- Upper housing of an indoor floor robot; 100,000 a year.
- Datum: floor z = 0, body's middle, front −y; mm.
- Base: rim radius 137, top z = 17. Screws rise at (±24, −120) and (±84, 92), seats z = 47, and (±48, −22), seat z = 17.
- Bin, lifted out upward: x ±74.6, y −32.6 to 93.6, z 27 to 58. Its seals reach through below, 46 × 14 at (0, −15) and 57 round at (0, 45). Stirrups with thumb tabs reach x ±80.3 within y 45 to 61. Side bumps 8 wide at y = 31, z = 36. Press it down with 2 N, release at 5 N.
- Lid: radius 132, top z = 62, turns 100° on 2 mm pins at y = −37.7, z = 59.5. Its hook enters at (0, 124). Keels under its hinge ears, x ±113.6 to ±119.4, reach 14 below the hinge and back to y = 64, less than 3 deep from y = 46 on; their lugs, 18.5 from the hinge, meet the stop.
- Bumper: slotted tabs 1.8 thick at (±84, −83.5), z = 52, sliding 3 back. Its skin, radius 131.5 to 140 and up to z = 59.7, ends at y = 1 to 3.
- Button: 21 × 22 at (0, −75.5), screwed at (±7, −48.5).
- Exhaust: 1.9 l/s, rearward, between walls of the base at x = −30 and 51, top z = 30.8.
- Charging socket: 6.4 wide, top z = 19.5, mouth at radius 138, 15° from +x toward the rear.

Bin, lid, bumper and button all have to line up with each other, so I put their seats into one moulding. ABS with a 2 mm wall suits the skin and its knocks.

The bin drops into a well of 150 × 127, with 0.4 mm to each side and openings in its floor for the two seals. Each side of the well has a tongue about 20 mm long, cut free on three edges. Its barb bears on the bin's bump with a face at 35 degrees to the pull, so it presses the bin down and still lets go by hand.

The lid's pins are pressed into the ends of a fixed bar 226 long. Slanted faces beside it stop the lid at 100 degrees.

Ten rear slots of 23 × 2.2 give about 500 mm², so the exhaust leaves at under 4 m/s.

Edges round the tongues lean 3.5 degrees, so the two mould halves form them directly. Only the vents and the hinge holes need slides.

The part in CadQuery (millimetres):

```python
"""Top shell."""

import math
import cadquery as cq

WALL, THIN, RIB, DRAFT = 2, 1.5, 1.2, 1  # shell wall, small parts' wall, rib, degrees
COVE, SMALL_COVE, RIB_COVE = WALL / 2, THIN / 2, 0.5  # inside corners of shell walls, thin walls and ribs
SHUT = 3.5  # degrees that an edge leans where one half of the mould shuts on the other
PILOT = 2.1
BOSS = 5.6
PIN_TIGHT = 1.97
TOP, RIM, CREASE, SEAM = 62, 61, 50, 17  # deck, rear rim, foot of the shoulder, seam with the base
SHELL_R = 138.5
BASE_R = 137
LID_R = 132
DECK = TOP - WALL  # underside of deck and lid
TRAY, TRAY_R = 56.6, 130.3  # floor under the lid
CEILING = TRAY - WALL
GAP_R = 133.8
GAP_REAR = 7
GAP_FLARE = 0.8
SKIRT_Y = -10  # the wall behind the gap at each end of the bumper ends here
HINGE_Y = -37.7
HINGE_Z = 59.5
BAR_HALF, BAR_R = 113, 2
DECK_Y = HINGE_Y - 3
LID_NOOK = 1.2
DECK_STEP = [(DECK_Y + 0.45, CEILING), (DECK_Y + 0.3, TRAY), (DECK_Y, TOP - 0.5)]  # the tray's front edge, and the wall from it up to the deck
EAR_X, EAR_L, HINGE_PIN_L = BAR_HALF + 0.4, 6.6, 16
STOP_ANGLE = 45
STOP_R = (15.6, 18.5)
KEEL_END = 46
CHANNEL_X = (BAR_HALF + 0.1, EAR_X + EAR_L)  # the channel in the tray for the lid's keels
NOTCH_W, NOTCH_Z = 46, 57.5  # finger notch
HOOK_Y = 124
HOOK_Z = 44
HOOK_W = 8
RAMP = 35  # degrees between the holding face of each detent and the pull
RAMP_RISE = 1 / math.tan(math.radians(RAMP))
VENT_X, VENT_L, VENT_H, VENT_Z, VENT_PITCH, VENT_ROWS = 14.5, 23, 2.2, 33, 5.2, 5
BUTTON_Y, BUTTON_W, BUTTON_L, BUTTON_BULGE, BUTTON_CORNER = -75.5, 21, 22, 28, 6.5
ARM_X, ARM_Y, ARM_Z, ARM_T = 7, -48.5, 52, 1.4  # the button's flexible arms and their screws
BUMPER_WALL = 1.8
TAB_X = 84
TAB_W = 13
TAB_Z = 52
SLEEVE_Y = -83.5
SLEEVE_D = 5.4
PORT_ANGLE = 15
PORT_Z = 19.5
PORT_W = 7.3
SLOT_Y = -15
SLOT_L = 40
SLOT_W = 8
WELL_W, WELL_FRONT, WELL_REAR, WELL_CORNER, WELL_Z, WELL_WALL = 150, -33, 94, 10, 27, 1.8  # the bin's well
SCOOP_W, SCOOP_L, SCOOP_Y = 166, 20, 53  # room for the stirrups of the bin's cover
CATCH_Y = 31
CATCH_Z = 36
CATCH_W = 10.6
CATCH_SLIT = 1.7
CATCH_TIP = -0.5
CATCH_CREST = 0.5
OUTLET_D = 51
SEAL_W = 3
FAN_Y = 45
FENCE_X, FENCE_Z = (-30, 51), 30.8  # walls of base and shell that lead the exhaust to the vents, and where they meet
TOWERS = [((24, -120), DECK, 47), ((48, -22), WELL_Z - WELL_WALL, 17), ((84, 92), CEILING, 47)]  # shell screws, on both sides: place, root and foot of the boss


def edges_at(body, z):
    return body.edges().filter(lambda edge: all(abs(edge.positionAt(t).z - z) < 1e-3 for t in (0, 0.5, 1)))


def nearest(body, *points):
    """The edge of the body that passes nearest to each point."""
    edges = body.edges().vals()
    spots = [cq.Vertex.makeVertex(*point) for point in points]
    return body.newObject([min(edges, key=lambda edge: edge.distance(spot)) for spot in spots])


def outline(*corners):
    """A closed outline; a third number rounds that corner."""
    sketch = cq.Sketch().polygon([c[:2] for c in (*corners, corners[0])])
    for x, y, radius in (c for c in corners if len(c) == 3):
        sketch = sketch.vertices(cq.selectors.NearestToPointSelector((x, y, 0))).fillet(radius).reset()
    return sketch


def mirrored(corners):
    """The corners on the right, and their mirror images in return order."""
    return [*corners, *[(-c[0], *c[1:]) for c in reversed(corners)]]


def turned(*corners):
    """Revolves an outline of (radius, height) about z."""
    return cq.Workplane("XZ").placeSketch(outline(*corners)).revolve(360, (0, 0, 0), (0, 1, 0))


def across(plane, *corners):
    """An outline in the named plane, extruded through the whole part."""
    return cq.Workplane(plane).workplane(offset=-150).placeSketch(outline(*corners)).extrude(300)


def blended(block, root, tip, foot=0.0, nose=0.0):
    """A feature whose tip is rounded by nose, and whose root runs with the radius foot into the face that it stands on."""
    if nose:
        block = edges_at(block, tip).fillet(nose)
    if foot:
        ground = cq.Workplane(origin=(0, 0, root - math.copysign(0.5, tip - root))).box(400, 400, 1)
        block = block.union(ground)
        block = edges_at(block, root).filter(lambda edge: edge.Length() < 399).fillet(foot).cut(ground)
    return block


def lean(z, root, tip, draft, at):
    """How far the sides stand out at z, if they narrow toward the tip and the sizes hold at the root, or at the height at."""
    return ((root if at is None else at) - z) * math.copysign(1, tip - root) * math.tan(math.radians(draft))


def span(x0, x1, y0, y1, root, tip, draft=DRAFT, at=None, r=0.0, foot=0.0, nose=0.0):
    """A rectangular block, by its edges, from the height root to tip, narrowing toward the tip."""
    grow = lean(root, root, tip, draft, at)
    plan = cq.Sketch().rect(abs(x1 - x0) + 2 * grow, abs(y1 - y0) + 2 * grow)
    if r:
        plan = plan.vertices().fillet(r + grow).reset()
    plane = cq.Plane(((x0 + x1) / 2, (y0 + y1) / 2, root), (1, 0, 0), (0, 0, math.copysign(1, tip - root)))
    block = cq.Workplane(plane).placeSketch(plan).extrude(abs(tip - root), taper=draft)
    return blended(block, root, tip, foot, nose)


def rise(plan, root, tip, draft=DRAFT, at=None, nose=0.0):
    """A block over plan(grow) from the height root to tip, narrowing toward the tip."""
    sections = [plan(lean(z, root, tip, draft, at)).moved(cq.Location((0, 0, z))) for z in sorted((root, tip))]
    return blended(cq.Workplane().placeSketch(*sections).loft(ruled=True), root, tip, nose=nose)


def posts(place, root, tip, d, draft=0.6, foot=0.0):
    """Round posts, or cored holes, of diameter d at the tip, on both sides."""
    length, way = abs(tip - root), math.copysign(1, tip - root)
    wide = d / 2 + length * math.tan(math.radians(draft))
    post = cq.Workplane(obj=cq.Solid.makeCone(wide, d / 2, length, cq.Vector(*place, root), cq.Vector(0, 0, way)))
    return blended(post, root, tip, foot).mirror("YZ", union=True)


def pilots(place, mouth, end):
    """Drafted holes for self-tapping screws, of the pilot's size halfway along the thread."""
    holes = posts(place, mouth, end, PILOT - 2 * (abs(end - mouth) - 3) * math.tan(math.radians(0.6)))
    return holes.union(posts(place, mouth, mouth + math.copysign(0.5, end - mouth), PILOT - 0.2, 45))


def gap_front(y, slope=GAP_FLARE):
    """All that lies ahead of a line which passes the gaps at y and flares rearward."""
    def plan(grow):
        shifted = y + grow * math.hypot(1, slope)
        return outline(*mirrored([(150, -150), *[(x, shifted + slope * (x - GAP_R)) for x in (150, 126)]]))
    return rise(plan, TOP, SEAM, 0.7, at=SEAM)


def button_plan(grow):
    plan = cq.Sketch()
    for k, (x, y) in enumerate([(s * (BUTTON_BULGE - BUTTON_W / 2), 0) for s in (1, -1)] + [(0, s * (BUTTON_BULGE - BUTTON_L / 2)) for s in (1, -1)]):
        plan = plan.push([(x, BUTTON_Y + y)]).circle(BUTTON_BULGE + grow, mode="i" if k else "a").reset()
    return plan.vertices(">Y or <Y").fillet(BUTTON_CORNER + grow).reset()


def well_plan(grow):
    side, scoop = WELL_W / 2 + grow, SCOOP_W / 2 + grow
    front, rear = SCOOP_Y - SCOOP_L / 2 - grow, SCOOP_Y + SCOOP_L / 2 + grow
    corner, nook = 5 + grow, COVE + WELL_WALL - grow
    return outline(*mirrored([
        (side, WELL_FRONT - grow, WELL_CORNER + grow),
        (side, front, nook), (scoop, front, corner), (scoop, rear, corner), (side, rear, nook),
        (side, WELL_REAR + grow, WELL_CORNER + grow),
    ]))


def swing(r, angle):
    """(y, z) at r from the lid's hinge, angle degrees under the shut lid."""
    return HINGE_Y + r * math.cos(math.radians(angle)), HINGE_Z - r * math.sin(math.radians(angle))


def keel_channels():
    """The room in the tray through which the lid's keels swing."""
    front, (y, z) = DECK_Y - WALL - 1.5, swing(STOP_R[0], STOP_ANGLE)
    channel = span(*CHANNEL_X, -60, 60, DECK, z - 2, 0.6, at=TRAY).intersect(
        across("YZ", (front, DECK), (front, z - 2), (y - 0.05, z - 2), (y, z + 0.55), (KEEL_END, TRAY), (KEEL_END, DECK)))
    return nearest(channel, *[(x, 0, z) for x in CHANNEL_X]).fillet(SMALL_COVE).mirror("YZ", union=True)


def side_profile(y, width, level, *corners):
    """A profile of (distance out from the well's side, height), on both sides about y. It has the width at that level, and narrows downward."""
    block = span(0, 100, y - width / 2, y + width / 2, TOP, WELL_Z, SHUT, at=level)
    profile = across("XZ", *[(WELL_W / 2 + c[0], *c[1:]) for c in corners])
    return block.intersect(profile).mirror("YZ", union=True)


room = (
    turned((0, SEAM), (SHELL_R - WALL, SEAM), (SHELL_R - WALL - 0.4, CREASE - 0.3, 3), (SHELL_R - WALL - 1.7, CEILING), (0, CEILING))
    .cut(gap_front(GAP_REAR + 2.5))
    .union(turned((0, SEAM), (GAP_R - WALL, SEAM), (TRAY_R - WALL, CEILING), (0, CEILING)))
)
for x in FENCE_X:  # the exhaust's walls
    room = room.cut(span(x - RIB / 2, x + RIB / 2, WELL_REAR + 0.5, 140, CEILING, FENCE_Z + 0.3, 0.55, at=FENCE_Z + 0.3))
# the outside of the bin's well
room = room.cut(rise(lambda grow: well_plan(WELL_WALL + grow), CEILING, WELL_Z - WELL_WALL, at=TRAY, nose=COVE + WELL_WALL))
upright = [(x + k * RIB, y) for x in FENCE_X for k in (-1, 1) for y in (WELL_REAR + WELL_WALL, math.sqrt(SHELL_R**2 - x**2))]
upright += [(side * SHELL_R, GAP_REAR + 5) for side in (1, -1)]
room = nearest(room, *[(x, y, CREASE - 8) for x, y in upright]).fillet(COVE + 0.2)
room = edges_at(room, CEILING).fillet(COVE)

# the front deck and the tray under the lid; the deck's edge runs straight past the lid's corners, which need the room to swing
deck = turned((0, CEILING), (TRAY_R, CEILING), (TRAY_R, TRAY), (TRAY_R + 0.1, DECK), (LID_R, DECK), (LID_R - 0.1, TOP, 1.2), (0, TOP))
deck = deck.intersect(across(
    "YZ", (-150, DECK), (DECK_Y - WALL - 0.1, DECK, COVE), (DECK_Y - WALL, CEILING), (150, CEILING), (150, TRAY),
    *DECK_STEP[1:], (DECK_Y - 0.5, TOP), (-150, TOP)))
# the step ends at the keels' channels, clear of the bumper's lip
deck = deck.cut(span(CHANNEL_X[1] - 1, 150, DECK_Y - WALL - 1.5, DECK_STEP[0][0], CEILING, DECK, 0).mirror("YZ", union=True))

# hinge bar
bar = (
    cq.Workplane("YZ")
    .workplane(offset=-BAR_HALF)
    .moveTo(DECK_Y - 1, TRAY)
    .lineTo(HINGE_Y + BAR_R, TRAY)
    .lineTo(HINGE_Y + BAR_R, HINGE_Z)
    .threePointArc((HINGE_Y, HINGE_Z + BAR_R), (HINGE_Y - BAR_R, HINGE_Z))
    .lineTo(DECK_Y - 1, HINGE_Z)
    .close()
    .extrude(2 * BAR_HALF)
)
# its ends follow the lid's inner corners
bar = bar.intersect(span(-BAR_HALF, BAR_HALF, DECK_Y - 3, HINGE_Y + BAR_R, TRAY, TOP, 0, r=LID_NOOK - 0.4))
# its root on the tray
bar = bar.union(span(2 - BAR_HALF, BAR_HALF - 2, HINGE_Y, HINGE_Y + BAR_R, TRAY, TRAY + 1, 0, foot=SMALL_COVE))

# round the keels' channels; their slanted fronts stop the lid
stop_y, stop_z = swing(STOP_R[1] + 0.5, STOP_ANGLE)
troughs = (
    span(CHANNEL_X[0] - THIN, CHANNEL_X[1] + THIN, -60, 60, CEILING, stop_z, 0.6, at=TRAY, foot=SMALL_COVE)
    .intersect(across("YZ", swing(5, STOP_ANGLE), (stop_y, stop_z), (stop_y + 6, stop_z + 2.3), (KEEL_END + 4, CEILING + 0.8)))
    .mirror("YZ", union=True)
)

shell = (
    turned((0, SEAM), (SHELL_R, SEAM), (SHELL_R - 0.4, CREASE, 4), (LID_R + 3, RIM, 1.5), (LID_R + 0.5, RIM), (LID_R + 0.4, TRAY, SMALL_COVE), (0, TRAY))
    .cut(gap_front(GAP_REAR))
    .union(turned((0, SEAM), (GAP_R, SEAM), (TRAY_R, CEILING), (0, CEILING)))  # skirts behind the gaps
    .cut(room)
)
inside = cq.Workplane(origin=(0, 0, SEAM - 1)).circle(TRAY_R - 20).extrude(TOP - SEAM)
shell = shell.cut(span(-150, 150, -150, SKIRT_Y, SEAM, CEILING, SHUT).cut(inside))
shell = shell.union(deck)
# finger notch
shell = shell.cut(span(-NOTCH_W / 2, NOTCH_W / 2, LID_R - 10, 150, TOP, NOTCH_Z, 5))
shell = shell.union(bar)
# the bar is cored from below
shell = shell.cut(span(9 - BAR_HALF, BAR_HALF - 9, DECK_Y - 4, HINGE_Y, CEILING, HINGE_Z - WALL, r=1.2, nose=COVE))
pin_depth = EAR_X - BAR_HALF + HINGE_PIN_L - EAR_L
shell = shell.cut(
    cq.Workplane("YZ", origin=(BAR_HALF - pin_depth, HINGE_Y, HINGE_Z)).circle(PIN_TIGHT / 2).extrude(2 * pin_depth).mirror("YZ", union=True))
shell = shell.union(troughs).cut(keel_channels())

# the rib that the lid rests on
rib_r, rib_lean = LID_R - 4.4, (DECK - TRAY) * math.tan(math.radians(0.6))
rib = (
    cq.Workplane("YZ")
    .polyline([(rib_r - RIB, TRAY), (rib_r, TRAY), (rib_r - rib_lean, DECK), (rib_r - RIB + rib_lean, DECK)])
    .close()
    .revolve(360, (0, 0, 0), (0, 1, 0))
)
for break_ in ((-150, 150, -150, -28), (-150, 150, KEEL_END - 18, KEEL_END + 20), (-NOTCH_W / 2, NOTCH_W / 2, 0, 150)):
    rib = rib.cut(span(*break_, DECK, TRAY, 0.6, at=TRAY))
shell = shell.union(blended(rib, TRAY, DECK, foot=RIB_COVE))

# the bin's well, with ways for the two seals
shell = shell.cut(rise(well_plan, TRAY, WELL_Z, nose=COVE))
seal = SEAL_W + 0.7
shell = shell.cut(cq.Workplane(origin=(0, SLOT_Y, WELL_Z)).slot2D(SLOT_L + 2 * seal, SLOT_W + 2 * seal).extrude(-WELL_WALL))
shell = shell.cut(cq.Workplane(origin=(0, FAN_Y, WELL_Z)).circle(OUTLET_D / 2 + seal).extrude(-WELL_WALL))

# a barbed tongue in each side of the well
window = CATCH_W / 2 + CATCH_SLIT
shell = shell.cut(
    span(WELL_W / 2 - 0.5, WELL_W / 2 + 5, CATCH_Y - window, CATCH_Y + window, WELL_Z - WELL_WALL, CEILING, SHUT, at=CEILING)
    .mirror("YZ", union=True))
face, foot = CATCH_CREST + 0.1, CATCH_Z - (CATCH_CREST + 0.1 - CATCH_TIP) * RAMP_RISE
shell = shell.cut(side_profile(CATCH_Y, CATCH_W, CEILING, (-2, TRAY), (-2, CEILING), (face + 0.2, CEILING), (face + 0.25, TRAY)))
shell = shell.union(side_profile(
    CATCH_Y, CATCH_W, CEILING, (face + 0.2, CEILING), (face, CATCH_Z + 5), (CATCH_TIP, CATCH_Z + 0.8), (CATCH_TIP, CATCH_Z), (face, foot),
    (face + 1.15, foot), (face + 1.5, CEILING, RIB_COVE), (face + 2.5, CEILING), (face + 1.5, CEILING + 1)))

# socket for the lid's hook
shell = shell.union(span(-HOOK_W / 2 - 2.5, HOOK_W / 2 + 2.5, HOOK_Y - 5.5, HOOK_Y + 2, CEILING, HOOK_Z, 4, at=HOOK_Z, r=2, foot=COVE))
shell = shell.cut(span(-HOOK_W / 2 - 0.7, HOOK_W / 2 + 0.7, HOOK_Y - 3.7, HOOK_Y + 0.2, TRAY, HOOK_Z, 4, at=HOOK_Z, r=RIB_COVE))

# raised rim and opening for the button
shell = shell.union(rise(lambda grow: button_plan(1.9 + grow), TOP, TOP + 0.4, 50))
shell = shell.cut(cq.Workplane(origin=(0, 0, DECK)).placeSketch(button_plan(0.5)).extrude(TOP + 0.4 - DECK))

# ribs under the deck
ribs = (
    span(64 - 44, 64 + 44, -56 - RIB / 2, -56 + RIB / 2, DECK, DECK - 3, 0.5)
    .union(span(40 - RIB / 2, 40 + RIB / 2, -79 - 23, -79 + 23, DECK, DECK - 3, 0.5))
    .mirror("YZ", union=True)
    .union(span(-58, 58, -102 - RIB / 2, -102 + RIB / 2, DECK, DECK - 3, 0.5))
)
shell = shell.union(blended(ribs, DECK, DECK - 3, foot=RIB_COVE))

# shoulders of the bumper's sleeves
half_w, half_t = (TAB_W - 2) / 2, (RIB + 0.2) / 2
shell = shell.union(
    span(TAB_X - half_w, TAB_X + half_w, SLEEVE_Y - half_t, SLEEVE_Y + half_t, DECK, TAB_Z + BUMPER_WALL + 0.3, 0.5, foot=RIB_COVE)
    .mirror("YZ", union=True))

for place, root, tip, d in (*[(*tower, BOSS) for tower in TOWERS],
                            ((TAB_X, SLEEVE_Y), DECK, TAB_Z - 0.1, SLEEVE_D), ((ARM_X, ARM_Y), DECK, ARM_Z + ARM_T, BOSS)):
    shell = shell.union(posts(place, root, tip, d, foot=SMALL_COVE))  # screw bosses
    shell = shell.cut(pilots(place, tip, root + 0.6))

# exhaust vents
shell = shell.cut(
    cq.Workplane("XZ", origin=(0, LID_R, VENT_Z)).rarray(2 * VENT_X, VENT_PITCH, 2, VENT_ROWS).slot2D(VENT_L, VENT_H).extrude(-10))

# notch over the charging socket
shell = shell.cut(
    span(BASE_R - 1 - 4.5, BASE_R - 1 + 4.5, -PORT_W / 2, PORT_W / 2, SEAM, PORT_Z + 0.2, SHUT).rotate((0, 0, 0), (0, 0, 1), PORT_ANGLE))

result = shell
```
